We need ten of these a year: the rear wall of a small robot's torso, which closes the front frame into a box and lets leads through to the circuit boards behind.

Take x up from the hip pitch axis, y left from the middle, z back. The wall's front face lies at z 13, on two M3 spacers at x 82, y ±25.5. M3 spacers for the power pack stand on its back at the same places and at x 124, y ±25.5. At the top it joins two tabs of the front frame, whose outer faces lie at y ±48.8, with M2 threads at x 132.5, z 5.

Hip servos lie in front; they reach z 13 or further up to x 58. Four flat three-core leads from servos in front pass to the back near the middle. Other leads run over the wall's back, in four adhesive clips, 12 by 6 mm, which need flat ground near the middle, two low and two high. The torso may be 102 mm wide. Dry indoor use.

A flat wall with two side rims answers this. It is laser cut from 1.2 mm 5052-H32, bent, tumbled and anodised, which needs no tooling for ten.

The lower edge is at x 60, 2 mm above the servos' high points. The wall is 70 mm wide there and widens at 45 degrees to 100 mm over the rims. The rims turn forward and grow into lugs that lie outside the front frame's tabs. Their M2 holes are 2.8 mm, so each screw has 0.4 mm of play all round for the error of several bends. The permitted width leaves 1 mm a side for the screw heads. Ordinary M2 pan heads, 1.6 mm high, would make the torso 103.2 mm wide, 1.2 mm too much, so the lugs take the M2 x 5 screws of the robot's joints, whose low heads of 0.6 mm make it 101.2 mm.

The leads pass a 48 by 15 mm window with 5 mm corners, which an edge grommet can follow. Below it 11 mm of sheet remains for two lead clips; above it there is room for the other two. Two further windows, 22 by 24 mm, lighten the wall between the spacers.

The part in CadQuery (millimetres):

```python
"""Rear frame. Its side rims end in lugs that are screwed to the front frame's tabs."""

import cadquery as cq

SHEET = 1.2
BEND_R = SHEET  # every inside radius is one thickness
M2_LOOSE = 2.8  # for M2 x 5 screws with low heads of 0.6, which keep the torso within its width
M3_CLEAR = 3.4
SQUARE = 8
SERVO_L = 41
SERVO_W = 21
SERVO_NOSE = SERVO_W / 2
SERVO_TAIL = SERVO_L - SERVO_NOSE
ROWS = (10, 10 + SQUARE, 10 + 2 * SQUARE)  # hole rows that set how far forward the front frame stands
HIGH_SEAT = ROWS[1] + SQUARE / 2
BRACKET_END = SERVO_TAIL + 3.5
SHOULDER_X = 103.5
TORSO_HALF = 50
FRONT_Z = -HIGH_SEAT  # inner face of the front frame
FRAME_GAP = 35
REAR_Z = FRONT_Z + FRAME_GAP
TOP_X = SHOULDER_X + BRACKET_END  # underside of the front frame's folded top
WAIST_HALF = 35
LUG_X, LUG_Z, LUG_R, LUG_HOLE_D, LUG_SCREW_Z = TOP_X - 5, -3, 7, 5, 5
REAR_LOW, REAR_RIM_X, REAR_TOP, REAR_RIM = 60, 90, 128, 9
POST_X, POST_Y = (82, 124), 25.5
POSTS = [(x, side * POST_Y) for x in POST_X for side in (1, -1)]
REAR_WINDOW_X, REAR_LIGHTENING = 95, (99, 27, 22, 24)
CABLE_WINDOW = (48, 15)
WINDOW_R = 5
SETBACK = BEND_R + SHEET  # from the outside of a square corner to where its bend starts


def window(x, y, length, width, radius):
    """A cutter for a rounded window in the back sheet."""
    return (
        cq.Workplane("XY", origin=(x, y, REAR_Z))
        .rect(length, width)
        .extrude(SHEET)
        .edges("|Z")
        .fillet(radius)
    )


half, middle, length = TORSO_HALF - SETBACK, (REAR_RIM_X + REAR_TOP) / 2, REAR_TOP - REAR_RIM_X
lug, reach, rim_w = LUG_X - middle, REAR_Z - BEND_R - LUG_Z, REAR_RIM - SETBACK

side = [(REAR_LOW, WAIST_HALF), (REAR_RIM_X - half + WAIST_HALF, WAIST_HALF), (REAR_RIM_X, half), (REAR_TOP, half)]
x, y, *size = REAR_LIGHTENING
back = (
    cq.Workplane("XY", origin=(0, 0, REAR_Z))
    .polyline([(px, -py) for px, py in side] + side[::-1])
    .close()
    .extrude(SHEET)
    .edges("|Z and <X")
    .fillet(3)
    .pushPoints(POSTS)
    .circle(M3_CLEAR / 2)
    .cutBlind(SHEET)
    .cut(window(REAR_WINDOW_X, 0, *CABLE_WINDOW, WINDOW_R))
    .cut(window(x, y, *size, 4))
    .cut(window(x, -y, *size, 4))
)

bend = (
    cq.Workplane("XZ", origin=(middle, half, REAR_Z - BEND_R))
    .moveTo(0, BEND_R + SHEET / 2)
    .rect(length, SHEET)
    .revolve(90, (0, 0), (-1, 0))
)

# x runs down the rim from the bend, y along it
rim_plane = cq.Plane(origin=(middle, TORSO_HALF, REAR_Z - BEND_R), xDir=(0, 0, -1), normal=(0, -1, 0))
rim = (
    cq.Workplane(rim_plane)
    .polyline([
        (0, -length / 2), (rim_w, -length / 2), (rim_w, lug - 2 * LUG_R), (rim_w + LUG_R, lug - LUG_R),
        (reach + LUG_R, lug - LUG_R), (reach + LUG_R, lug + LUG_R), (0, lug + LUG_R),
    ])
    .close()
    .extrude(SHEET)
    .edges("|Y and (<Z or (>X and >Z))")
    .fillet(LUG_R - 1.5)
    .moveTo(reach, lug)
    .circle(LUG_HOLE_D / 2)
    .cutBlind(SHEET)
    .moveTo(reach + LUG_Z - LUG_SCREW_Z, lug)
    .circle(M2_LOOSE / 2)
    .cutBlind(SHEET)
    .union(bend)
)

result = back.union(rim).union(rim.mirror("XZ"))
```
